Service staff reach the controls and oil test points of a driverless vehicle through an opening in its side. This piece forms the back and both ends of the pocket behind that opening; separate flat plates close top and bottom.

- Opening: 330 wide, 135 high, in a 15 mm steel plate, to whose inner face the pocket is welded.
- Along the back, x from the middle, all 5 above mid-height: three M10 test couplings at x -115, -70 and -25; an M18 push button at x 45; an M18 socket at x 110.
- One M18 key switch in the left end, at mid-height, 55 from the back's rear face.
- The couplings stand 36 proud; a gloved hand must get round them, which takes about 100 of depth.
- Indoor dust and some oil. 12 a year.

Three of the pocket's five sides can come from one strip, which saves two corner welds. I laser-cut it from 4 mm S235 and bend it twice into a U, with 4 mm inside radii.

The sheet lies outside the opening's width: 338 mm over the bends leaves 330 inside, flush with the opening's ends. The strip is 135 mm wide, the opening's height, so the top and bottom plates lie on its edges. A depth of 110 mm leaves 70 in front of the couplings for fingers.

All fittings are held by their own nuts, so the sheet needs plain holes only: 11 mm for the M10 couplings and 18.5 for the M18 fittings. The key switch's hole is in the left flange. Nothing here carries more than a hand's push, and mild steel welds readily to the side plate.

CAD program (CadQuery, mm):

```python
"""Recess back."""

import cadquery as cq

CLEAR = {3: 3.4, 4: 4.5, 5: 5.5, 6: 6.6, 8: 9, 10: 11, 12: 13.5, 16: 17.5, 18: 18.5, 20: 22, 24: 26}  # ISO 273, medium; close for the M18 switch

SWITCH_D = 18
RECESS = (1725, 655, 2055, 790)
RECESS_DEEP, RECESS_T = 110, 4
RECESS_L, RECESS_H = RECESS[2] - RECESS[0] + 2 * RECESS_T, RECESS[3] - RECESS[1]
BEND_R = 4  # inside of each bend
TEST_POINTS, KEY_Z = [(-115, 5), (-70, 5), (-25, 5)], 55
RESET_AT, PENDANT_AT = (45, 5), (110, 5)


def make_recess_back():
    inside = (
        cq.Workplane("XY", origin=(0, 0, RECESS_T))
        .box(RECESS_L - 2 * RECESS_T, RECESS_H, RECESS_DEEP - RECESS_T, centered=(True, True, False))
        .edges("|Y and <Z")
        .fillet(BEND_R)
    )
    back = (
        cq.Workplane("XY")
        .box(RECESS_L, RECESS_H, RECESS_DEEP, centered=(True, True, False))
        .edges("|Y and <Z")
        .fillet(BEND_R + RECESS_T)
        .cut(inside)
    )
    test_holes = cq.Workplane("XY").pushPoints(TEST_POINTS).circle(CLEAR[10] / 2).extrude(RECESS_T)
    switch_holes = cq.Workplane("XY").pushPoints([RESET_AT, PENDANT_AT]).circle(CLEAR[SWITCH_D] / 2).extrude(RECESS_T)
    key_hole = cq.Workplane("YZ", origin=(-RECESS_L / 2, 0, KEY_Z)).circle(CLEAR[SWITCH_D] / 2).extrude(RECESS_T)
    return back.cut(test_holes).cut(switch_holes).cut(key_hole)


result = make_recess_back()
```
